If power fails, a spring must shut the pump line of a small vacuum chamber. This part carries the seal that closes the valve's seat. Heights are taken from the seat, with the valve shut.

- Seat: flat, round a 16 mm hole, at the bottom of a 48 mm bore.
- Seal: O-ring 17 × 1.5 mm. A separate keeper disc forms the inner side of its groove; it is 16.1 mm in diameter, flares to 17.2 mm at the face, reaches up to 3.5 mm and takes an M3 screw.
- Spring: 37 mm outside, 32 mm inside, standing from 6 to 39 mm. It pushes with 67 N.
- Solenoid plunger: 30 mm in diameter, lower face at 34 mm, M5 thread 10 mm deep. It guides the poppet, lifts it 5 mm and pulls with up to 135 N.
- Pumped air, oxygen and plasma residues pass it.
- 120 a year.

The poppet links plunger, spring and seal on one axis, so it is a turned part. Stainless 304 stands the pumped gas without a coating that could chip at the seal.

**Seal.** The O-ring must not be pulled out when the valve opens, so it sits in a dovetail. Only its outer flank is cut here, from 19.8 in diameter out to 20.9, through an open recess. The keeper then closes the inner side in a pilot of 16.16. The groove is 1.15 deep, so the cord of 1.5 is squeezed 23% when the face meets the seat.

**Spring.** The disc is 38 wide and 6 thick, which carries the whole coil and leaves 5 all round for the gas. A boss of 31 centres the coil with 0.5 of play.

**Stem.** It is 8 thick and its shoulder at 34 seats the plunger. The weakest section is the thread's undercut of 3.8: 135 / 11.3 = 12 MPa.

The model, in OpenSCAD:

```openscad
// Poppet.

$fn = 96;

PITCH = 0.5;  // M3
GROOVE_DEPTH = 1.15;  // for 1.5 cord
POPPET_D = 38;
POPPET_T = 6;
POPPET_H = 34;
POPPET_THREAD = 8;
POPPET_SEAL = [17, 1.5];
// poppet and keeper close a dovetail round the O-ring
KEEPER_BACK = 0.1;
KEEPER_DEEP = 3.5;
KEEPER_MOUTH = 1.3;
KEEPER_FLOOR = 2.4;
PUMP_SPRING_OUTER = 37;
PUMP_SPRING_WIRE = 2.5;
eps = 0.01;

// Blind thread, upwards from the origin; the core hole runs two pitches deeper.
module tap(m, depth, pitch = PITCH) {
    translate([0, 0, -eps]) {
        cylinder(d = m, h = depth + eps);
        cylinder(d = m - pitch, h = depth + 2 * pitch + eps);
    }
}

// The inner (-1) or the outer (1) flank of the dovetail, from its mouth up.
function poppet_flank(side) =
    let (ring = (POPPET_SEAL[0] + POPPET_SEAL[1]) / 2)
    [[ring + side * KEEPER_MOUTH / 2, 2 * KEEPER_BACK],
     [ring + side * KEEPER_FLOOR / 2, GROOVE_DEPTH - 0.2]];

mouth = poppet_flank(1)[0][0];
floor_r = poppet_flank(1)[1][0];
pilot = poppet_flank(-1)[1][0] + 0.03;
deep = GROOVE_DEPTH;
guide = PUMP_SPRING_OUTER / 2 - PUMP_SPRING_WIRE - 0.5;
top = POPPET_H + POPPET_THREAD;

module poppet() {
    difference() {
        rotate_extrude()
            polygon([
                [0, 0], [POPPET_D / 2, 0], [POPPET_D / 2, POPPET_T],
                [guide, POPPET_T], [guide, POPPET_T + 4],
                [4, POPPET_T + 4], [4, POPPET_H],
                [1.9, POPPET_H], [1.9, POPPET_H + 1.5],
                [2.5, POPPET_H + 1.5], [2.5, top - 0.6],
                [1.9, top], [0, top]
            ]);
        rotate_extrude()
            polygon(concat(
                [[0, -eps], [mouth, -eps]],
                poppet_flank(1),
                [[floor_r, deep], [pilot, deep], [pilot, KEEPER_DEEP], [0, KEEPER_DEEP]]
            ));
        translate([0, 0, KEEPER_DEEP])
            tap(3, 6);
    }
}

poppet();
```
